Design the fixed half of a prosthetic wrist's bending joint. It is bolted to the quick disconnect and carries a rocker that tilts 30° each way.

Datum: the centre of the disconnect's front face; x toward the hand, y along the hinge.
- Disconnect: four M2.5 threads at y ±6, z ±11.
- Surrounding socket ring: bore 43.2 mm, up to x = 5.
- Rocker: 17 mm wide; its lower end swings down to x = 3.6, and wires pass it.
- Hinge: two 4 mm pins at x = 7, each from y = 4.5 to 16.5, fixed in your part.
- Lock ring: bore 34 mm, sliding in x. Its two 3 mm pins, along y, lie at x = 17.5 when locked, where the end cap stops the ring, and at 14.5 when released, where your part must stop them.
- Two return springs, 3 mm outside, on 2 mm guide pins at z ±19.3; their lower ends sit at x = 1.5.
- An end cap at x = 20.7, on M2 screws at (y, z) = (12, 4.6) and (−12, −4.6).

Loads: 314 N pull, 883 N push, 600 N sideways on each lock pin. 300 a year.

Pull and push pass through the hinge pins and the lock load through two slots, all in one small piece. I mill it from 7075 aluminium and anodise it.

A disc 42.8 mm across and 3.5 mm thick fits the socket ring with 0.2 mm all round. Two towers rise from it to the end cap, 17.2 mm apart, so the rocker has 0.1 mm at each side. Their outside is 33.8 mm in diameter and guides the lock ring. A window through the disc lets the wires through and keeps the space under the rocker's end free.

Each hinge pin is pressed into about 8 mm of tower. It takes half of the 883 N push, 442 N, and the 600 N on the lock pin comes back through it: together 745 N at most. The rocker bears on the pin 6 mm from the middle of its hole, so the hole's inner edge sees 745 / (4 × 7.9) + 6 × 745 × 6 / (4 × 7.9²) = 131 MPa. 7075-T6 yields at about 500 MPa.

The lock slots are 3.06 mm wide and open at the top. They end where the pins must stop. Beside each slot 5.7 mm of tower remains; 600 N at 4.5 mm bends it with about 70 MPa.

Screw heads are sunk 1.5 mm, and the spring pockets are 2 mm deep.

The model, in CadQuery:

```python
"""Yoke. The disconnect's front face lies at x = -24 here: add 24 to get the brief's x."""

import cadquery as cq

PIN_D = 3.0
RUN = 0.03
PRESS = 0.02
HINGE_X = -17.0
HINGE_PIN_D = 4.0
LOCK_R, LOCK_TRAVEL, LOCK_RING, LOCK_RING_X = 10.5, 3.0, (17.0, 21.6), (-9.7, -3.3)
ROCKER_W = 17.0
YOKE_X, YOKE_R, SPRING_Z, SPRING_D = (-24.0, -20.5), 21.4, 19.3, 3.0
SPRING_POCKET = 2.0
DOME_SCREWS = [(12, 4.6), (-12, -4.6)]
YOKE_SCREWS = [(y, z) for y in (-6, 6) for z in (-11, 11)]

COARSE = {1.6: 0.35, 2: 0.4, 2.5: 0.45, 3: 0.5}


def tapped(d, x, depth):
    """A blind thread from x toward -X, drilled two pitches deeper."""
    r, drill = d / 2, (d - COARSE[d]) / 2
    end = x - depth - 2 * COARSE[d]
    return (
        cq.Workplane("XY")
        .polyline([(x, 0), (x, r), (x - depth, r), (x - depth, drill), (end, drill), (end - 0.6 * drill, 0)])
        .close()
        .revolve(360, (0, 0), (1, 0))
    )


(rear, face), top, half = YOKE_X, LOCK_RING_X[1], ROCKER_W / 2 + 0.1

# arms
yoke = (
    cq.Workplane("YZ", origin=(rear, 0, 0))
    .circle(LOCK_RING[0] - 0.1)
    .extrude(top - rear)
    .intersect(cq.Workplane("XY").box(top - rear, 40, 14.4).translate(((rear + top) / 2, 0, 0)))
    .cut(cq.Workplane("XY").box(-face, 2 * half, 18).translate((face / 2, 0, 0)))
)

# plate and its window
plate = cq.Workplane("YZ", origin=(rear, 0, 0)).circle(YOKE_R).extrude(face - rear)
window = (
    cq.Workplane("YZ", origin=(rear, 0, 0))
    .rect(2 * half, 14.8)
    .extrude(face - rear)
    .edges("|X")
    .fillet(2.5)
)
yoke = yoke.union(plate).cut(window)

# lock pin slots
slot = (
    cq.Workplane("XZ")
    .center(HINGE_X + LOCK_R - LOCK_TRAVEL + 5, 0)
    .slot2D(10 + PIN_D + 0.06, PIN_D + 0.06)
    .extrude(18, both=True)
)
yoke = yoke.cut(slot)

# hinge pin holes
for plane, y in (("XZ", -LOCK_RING[0]), ("ZX", LOCK_RING[0])):
    yoke = (
        yoke.copyWorkplane(cq.Workplane(plane, origin=(HINGE_X, y, 0)))
        .pushPoints([(0, 0)])
        .cskHole(HINGE_PIN_D - PRESS, HINGE_PIN_D + 1, 90, depth=10)
    )

# yoke screws and spring pockets
yoke = (
    yoke.copyWorkplane(cq.Workplane("YZ", origin=(face, 0, 0)))
    .pushPoints(YOKE_SCREWS)
    .cboreHole(2.7, 4.8, 1.5)
)
yoke = (
    yoke.copyWorkplane(cq.Workplane("YZ", origin=(face, 0, 0)))
    .pushPoints([(0, -SPRING_Z), (0, SPRING_Z)])
    .cboreHole(2 + RUN, SPRING_D + 0.2, SPRING_POCKET)
)

# dome screws
for y, z in DOME_SCREWS:
    yoke = yoke.cut(tapped(2, top, 4.8).translate((0, y, z)))

result = yoke
```
